A water cannon stands on a vertical pipe that rises through an open hull. A plate at the hull's top edge must tie the pipe to both side walls and carry the seam between two lids. Datum: pipe axis at the hull's top edge, x across, y forward, in mm.

- Stainless pipe 88.9 across, welded in.
- Side walls at x ±235; allow 3 a side for shims. Legs are welded under both ends.
- A folded channel of 3 sheet, 128 wide and 60 deep, is welded beneath from leg to leg.
- The lids meet at y 0. Their gaskets lie on the plate and surround the pipe out to 70 radius. They are held by M5 screws at x ±110 and ±205, y ±14.
- The cannon's recoil twists the assembly about x with 832 N m, half to each wall.
- Spray and wet standstill. 120 a year.

With the channel below, the plate closes a box, and that resists twist far better than a flat strip. Half the moment gives 416,000 / (2 × 125 × 61.5 × 6) = 4.5 MPa in a 6 mm plate. The thickness comes from the lid screws instead: 6 mm gives an M5 thread more than seven turns.

The plate is 464 mm wide, which leaves the 3 mm a side. It reaches 70 mm forward, just enough for the gasket round the pipe, and 84 mm aft. Its corners stay square, because a rounded corner would leave the gasket unsupported beside the wall.

The pipe is stainless, so the plate is 304 too, and the weld needs no paint to keep it from rusting. It is laser cut with an 89.2 mm hole for the pipe. The eight screw holes are then drilled and tapped.

The model, in build123d:

```python
"""Pedestal."""

from build123d import *

HULL_X = 245
WALL = 10
HULL_IN = HULL_X - WALL
SEAM_SCREWS = {s: [(x, s * 14) for x in (-205, -110, 110, 205)] for s in (-1, 1)}  # in the pedestal, behind and before the pipe's axis
PIPE_D = 88.9
SHIM_T = 3  # the room beside each leg of the pedestal, for the scatter of the two weldments
PEDESTAL_X = HULL_IN - SHIM_T
PEDESTAL_Y = (-84, 70)
PEDESTAL_T = 6


def polygon(*points):
    """A flat face through these corners; a third number rounds that corner."""
    face = Face(Wire.make_polygon([p[:2] for p in points]))
    for p in points:
        if len(p) > 2:
            face = face.fillet_2d(p[2], [face.vertices().sort_by_distance((*p[:2], 0))[0]])
    return face if face.normal_at().Z > 0 else -face


def flip(point):
    return -point[0], *point[1:]


def across(*points):
    """A facet that is the same on both sides, from its corners on the right."""
    return [*points, *map(flip, reversed(points))]


with BuildPart() as part:
    extrude(polygon(*across(*[(PEDESTAL_X, y) for y in PEDESTAL_Y])), -PEDESTAL_T)
    Hole(PIPE_D / 2 + 0.15)
    with Locations(SEAM_SCREWS[-1] + SEAM_SCREWS[1]):
        Hole(5 / 2)

result = part.part
```
